We need the beam that runs across the front, and again across the rear, of a standing control station's base. It spreads the floor supports.

All places are from its middle. Two 60 × 30 rails lie flat and meet its side end-on, centred at ±350. Each has two M6 threaded cores, 30 apart, at mid-height. At the front a 30 mm bar lies between. Top and underside must be level with the rails.

Under each end sits a 100 × 60 × 8 plate, centred at ±625 and held by two M6 screws 30 apart across the beam. M8 stems at ±596 and ±654 stand up to 15 above the plate. A floor support at 596 may push up with 750 N.

At the rear, brackets and boxes go on top with M6 screws, at places not yet settled. Indoor use. Four a year.

The unsettled screw places decide the section: slotted 6063 profile, 60 × 30, takes M6 nuts anywhere along two lines 30 apart. It is sawn to 1,350, so both end plates are backed over their full length (625 + 50 = 675).

Four cross holes at ±335 and ±365 meet the rails' cores. Each starts as a 10.5 way that lets the screw's head pass the outer core and bear on the inner one, so tightening doesn't squeeze the hollow between them.

At the front the support pushes 60 mm ahead of the rail's end: 750 N × 60 = 45 N m. Over half the height, 15 mm, that is 3 kN, or 1.5 kN in each of two M6 screws.

Four 9 mm wells, 12 deep, open the underside into the hollow, where the stems find room. The ends stay plain, since nothing is screwed to them.

CAD program (CadQuery, mm):

```python
"""Outrigger. z runs along the beam from its middle; +y is its underside, and the rails meet its -x side."""

import cadquery as cq

CORE = {3: 2.5, 4: 3.3, 5: 4.2, 6: 5, 8: 6.8, 12: 10.2}
CLEAR = {3: 3.4, 4: 4.5, 5: 5.5, 6: 6.6, 8: 9}
grid, mouth, lip, wide, side = 30, 6.2, 3, 17, 5
floor, deep, thread, wall = 8.6, 9.2, 6, 1.5
BAR = grid
PROFILE_R = 2
CORE_LEDGE, HEAD_WAY = 2, 10.5  # a core reaches so far past its slot's floor; passes an M6 head
FRAME_W, OUTRIGGER_L = 760, 1350
CASTOR_PLATE = (100, 60, 8)
CASTOR_PITCH = 58
CASTOR_X = (OUTRIGGER_L - CASTOR_PLATE[0]) / 2
RAIL_X = FRAME_W / 2 - BAR


def rounded_bar(width, height, r):
    return cq.Workplane("XY").box(width, height, OUTRIGGER_L).edges("|Z").fillet(r)


def cores(middle):
    return [middle - BAR / 2, middle + BAR / 2]


RAIL_CORES = cores(-RAIL_X) + cores(RAIL_X)
w, h = 2 * grid, grid
hollow, corner = grid - wide - 2 * wall, (grid - wide) / 2

bar = rounded_bar(w, h, PROFILE_R)

# slots
half = [(1, mouth / 2), (-lip, mouth / 2), (-lip, wide / 2), (-side, wide / 2), (-deep, floor / 2)]
slot = (
    cq.Workplane("XY")
    .polyline(half + [(x, -y) for x, y in half[::-1]])
    .close()
    .extrude(OUTRIGGER_L / 2, both=True)
)
mouths = [(w / 2, 0, 0), (-w / 2, 0, 180)]
mouths += [(x, s * h / 2, 90 * s) for s in (-1, 1) for x in (-grid / 2, grid / 2)]
for x, y, turn in mouths:
    bar = bar.cut(slot.rotate((0, 0, 0), (0, 0, 1), turn).translate((x, y, 0)))

# bores of the cores
bar = bar.cut(
    cq.Workplane("XY")
    .pushPoints([(-grid / 2, 0), (grid / 2, 0)])
    .circle(CORE[thread] / 2)
    .extrude(OUTRIGGER_L / 2, both=True)
)

# hollows in the corners and in the middle
corner_hollow = rounded_bar(corner - 2 * wall, corner - 2 * wall, 0.5)
for x in (-(w - corner) / 2, (w - corner) / 2):
    for y in (-(h - corner) / 2, (h - corner) / 2):
        bar = bar.cut(corner_hollow.translate((x, y, 0)))
bar = bar.cut(rounded_bar(hollow, h - 2 * wall - 1, 1))
bar = bar.cut(rounded_bar(grid - floor - 2 * CORE_LEDGE, 2 * (grid / 2 - deep), 0.5))

# screws that pass from +x
# the heads pass the outer core and bear on the inner one, so that the hollow isn't squeezed
entries = cq.Workplane("YZ", origin=(w / 2, 0, 0)).pushPoints([(0, z) for z in RAIL_CORES])
bar = bar.cut(entries.circle(CLEAR[thread] / 2).extrude(-w))
entries = cq.Workplane("YZ", origin=(w / 2, 0, 0)).pushPoints([(0, z) for z in RAIL_CORES])
bar = bar.cut(entries.circle(HEAD_WAY / 2).extrude(-(w / 2 - 5)))

# wells: the holes through which a stem stands into the hollow
wells = [(0, s * x) for s in (-1, 1) for x in (CASTOR_X - CASTOR_PITCH / 2, CASTOR_X + CASTOR_PITCH / 2)]
bar = bar.cut(
    cq.Workplane("XZ", origin=(0, h / 2, 0))
    .pushPoints(wells)
    .circle(CLEAR[8] / 2)
    .extrude(h / 2 - 3)
)

result = bar
```
